At the very end of a snake robot, one plate a year is needed to hold the clamp of its supply cables. With x forward from a point 102 mm behind the last joint, it lies on a metal ledge that begins at x = 42 and is 66 mm wide, against a cross bar at x = 60 that is 80 mm wide, with 4 mm dowels at (48, ±19) and M4 screws at (48, ±29). The clamp is 62 mm wide, covers x = 5 to 37, and is held by M4 screws at (26.5, ±26); the cables pull rearward with 200 N at 12 mm above the plate, and people lift the robot here with about 137 N.

Lifting at the rear edge is the harder load. It pulls the plate up from the ledge's rear edge, so the plate bends most at its front screws, 43 mm from the lift: 137 x 43 = 5,890 N mm. At 5 mm thick and 80 mm wide, less 17 mm of holes, that is 5,890 / (63 x 25 / 6) = 22 MPa, little for 6061-T6. The thickness is really there for the clamp's M4 threads.

The same lift pries on the two front screws, over the edge of the plate's flat underside at x = 59.3: 137 x 54.3 / 11.3 = 658 N, or 329 N each, which M4 holds easily. The dowels take the cables' rearward pull.

The outline is laser-cut and the holes are drilled by coordinates on a mill, the dowels' two then reamed, which suits a single piece. It is 80 mm wide at the cross bar and narrows to the clamp's 62 mm at the rear, so no corner sticks out beside the clamp. All corners are rounded to 2 mm for the hands that lift it. That is in plan only, and would leave the long edges above and below square, where the fingers pull with about 137 N. So these are chamfered by 0.5 mm all round, with a file, once the outline is cut.

CAD program (CadQuery, mm):

```python
"""Tail plate."""

import cadquery as cq

CLEARANCE = {3: 3.4, 4: 4.5}  # ISO 273 holes by thread
PLATE = 5
BODY_W, FRONT_X = 80, 60  # width of the cross bar; its rear face
CORNER_R = 2
EDGE_BREAK = 0.5  # for the fingers that lift the robot here
DECK_PLAY = 0.2
LEDGE_X = 42
DOWEL_D = 4
DOWELS = [(48, 19), (48, -19)]
DECK_SCREWS = [(48, 29), (48, -29)]
TAIL_END, TAIL_END_W = 5, 62
CLAMP_W = 32
CLAMP_HOLES = 52
HOLLOWS = (-5, 5.5, 16)
CLAMP_X = TAIL_END + CLAMP_W / 2
CLAMP_SCREWS = [(CLAMP_X + HOLLOWS[1], side * CLAMP_HOLES / 2) for side in (1, -1)]


def both_sides(half):
    """The corners of an outline that is symmetric about x, from those of its left half."""
    return [*half, *[(x, -y) for x, y in reversed(half) if y]]


tail_outline = both_sides([(FRONT_X - DECK_PLAY, BODY_W / 2), (LEDGE_X, BODY_W / 2), (TAIL_END, TAIL_END_W / 2)])

plate = (
    cq.Workplane("XY")
    .polyline(tail_outline)
    .close()
    .extrude(PLATE)
    .edges("|Z")
    .fillet(CORNER_R)
    .faces("<Z or >Z")
    .edges()
    .chamfer(EDGE_BREAK)  # all round, above and below
)
for spots, d in ((DOWELS, DOWEL_D), (DECK_SCREWS, CLEARANCE[4]), (CLAMP_SCREWS, 4)):
    plate = plate.faces(">Z").workplane(origin=(0, 0, 0)).pushPoints(spots).hole(d)

result = plate
```
